Rain must stay out of a drone's battery bay, whose lift-off cover closes on a flat top and leaves a gap of 2.2 mm under its flange when two hand latches are shut. From the bay's centre, with y fore and aft, the cover's outline is four shallow arcs: the front through (±100, -105) and (0, -128), the sides on through (±101, 0) to (±100, 123), the rear through (0, 126), with corners of R14 in front and R12 behind. The flange reaches 2.5 mm outside this line, a locating lip stands 2 mm inside it, and closing should take no more than 55 N; 400 seals a year.

Closing force limits this seal, so it has to be soft and narrow. I use EPDM sponge, which pushes back with about 20 kPa at a quarter of its thickness.

A 3 mm sheet squeezed to 2.2 mm gives up 27%, or about 21 kPa. With a strip 2.5 mm wide and some 850 mm round, the force is 850 x 2.5 x 0.021 = 45 N. A strip 3.5 mm wide would need about 62 N and exceed the limit.

The ring follows the cover's outline, from 2.2 mm outside it to 0.3 mm inside. So it stays 0.3 mm within the flange's edge and 0.9 mm clear of the radius at the locating lip's foot. It is cut in one piece by laser, without a joint that could leak and without a die for only 400 a year.

The part in CadQuery (millimetres):

```python
"""Cover gasket. Soft EPDM sponge, 20 kPa at a quarter's squeeze: 45 N shut the cover, and it lifts an unlatched side out of its latch's reach"""

import cadquery as cq

COVER_PLAN, COVER_CORNERS = [(0, -128), (100, -105), (101, 0), (100, 123), (0, 126)], (14, 12)
COVER_FLANGE = 2.5
GASKET_T = 3
GASKET_W = 2.5


def bowed_plan(points, radii, inset):
    """A symmetric outline of four bowed sides with rounded corners."""
    front, fore, side, aft, rear = points
    sides = (
        cq.Workplane("XY")
        .moveTo(-fore[0], fore[1])
        .threePointArc(front, fore)
        .threePointArc(side, aft)
        .threePointArc(rear, (-aft[0], aft[1]))
        .threePointArc((-side[0], side[1]), (-fore[0], fore[1]))
        .close()
    )
    plan = cq.Face.makeFromWires(sides.val())
    plan = plan.fillet2D(radii[0], cq.Workplane(obj=plan).vertices("<Y").vals())
    plan = plan.fillet2D(radii[1], cq.Workplane(obj=plan).vertices(">Y").vals())
    return cq.Workplane("XY").newObject(plan.outerWire().offset2D(-inset)).toPending()


edge = 0.3 - COVER_FLANGE
opening = bowed_plan(COVER_PLAN, COVER_CORNERS, edge + GASKET_W).extrude(GASKET_T)

result = bowed_plan(COVER_PLAN, COVER_CORNERS, edge).extrude(GASKET_T).cut(opening)
```
